- Ends the upward stroke of a lifting deck and tells a switch that it is up.
- It hangs under a vertical column, 24.4 mm outside and 12.7 mm inside, on an M12 screw from below.
- At the top of the stroke it meets the lower end of a guide: a ring 38 mm outside, 26.5 mm inside, round the same axis.
- An inductive switch, M12 with 4 mm range, looks down at a point 52 mm from that axis. Its face is 1.5 mm higher than the guide's end.
- Worst load: 10 kN, if the drive runs the empty deck into the stop.
- With the deck down, the column's end is 45.9 mm above the floor, where sills reach 10 mm.
- 60 a year. Every second one has no switch above it, but one pattern should serve both.

Stop and switch flag are one flat plate, so their heights can't drift apart. A round end of 44 mm diameter covers the guide's 38 mm ring. An arm tapers from it to a 24 mm round end, centred 52 mm out under the 12 mm switch. At the stop the flag is 1.5 mm from the switch, well within its 4 mm, so the switch trips before contact.

The guide presses on the ring while the screw's 18 mm head holds the middle. Round that head, 10 kN shears π × 18 × 9.53 = 539 mm² with 19 MPa. Bending is harder on the plate. Ring and head bear at mean radii of 16.1 and 7.75 mm, so on each half of the plate 5 kN has a lever of 2/π × 8.4 = 5.3 mm. Those 27 N m meet a section of (44 − 13) × 9.53² / 6 = 469 mm³: 57 MPa on average and about twice that at the hole's edge, a third of S355's yield. With the plate at 9.53 mm and the screw's head at 12, 24 mm remain to the floor, well over the sills.

It is laser cut from S355 with one 13 mm hole, and zinc plated. Only the screw's clamping keeps the flag in line, so it is set by eye when tightened.

The part in build123d (millimetres):

```python
"""Stop plate."""

from functools import cache
from math import acos, degrees
from build123d import *

T10 = 9.53
CLEAR = {3: 3.4, 4: 4.5, 5: 5.5, 6: 6.6, 8: 9, 10: 11, 12: 13}
PAD_X = (184, 1128)
SHAFT_X = (300, 900)
TRACK_X = [x + 96 for x in SHAFT_X]
SEAT_PITCH = PAD_X[1] - TRACK_X[1]
GUIDE_X = [x - SEAT_PITCH / 2 for x in PAD_X]
UP_SWITCH_AT = (GUIDE_X[0], 52)


def through(d, points):
    """Holes along z through the whole piece."""
    with Locations(*points):
        Hole(d / 2)


def lever_outline(circles):
    """The outline round a row of circles (x, y, radius), given counter-clockwise."""
    with BuildSketch() as sketch:
        corners = []
        for (x0, y0, r0), (x1, y1, r1) in zip(circles, circles[1:] + circles[:1]):
            run = Vector(x1 - x0, y1 - y0)
            normal = run.normalized().rotate(Axis.Z, -degrees(acos((r0 - r1) / run.length)))
            corners += [Vector(x0, y0) + normal * r0, Vector(x1, y1) + normal * r1]
        Polygon(*corners, align=None)
        for x, y, r in circles:
            with Locations((x, y)):
                Circle(r)
    return sketch.sketch


@cache
def make_stop_plate():
    """Ends the stroke; its flag trips the upper switch."""
    with BuildPart() as plate:
        extrude(lever_outline([(0, 0, 22), (0, UP_SWITCH_AT[1], 12)]), T10)
        through(CLEAR[12], [(0, 0)])
    return plate.part


result = make_stop_plate()
```
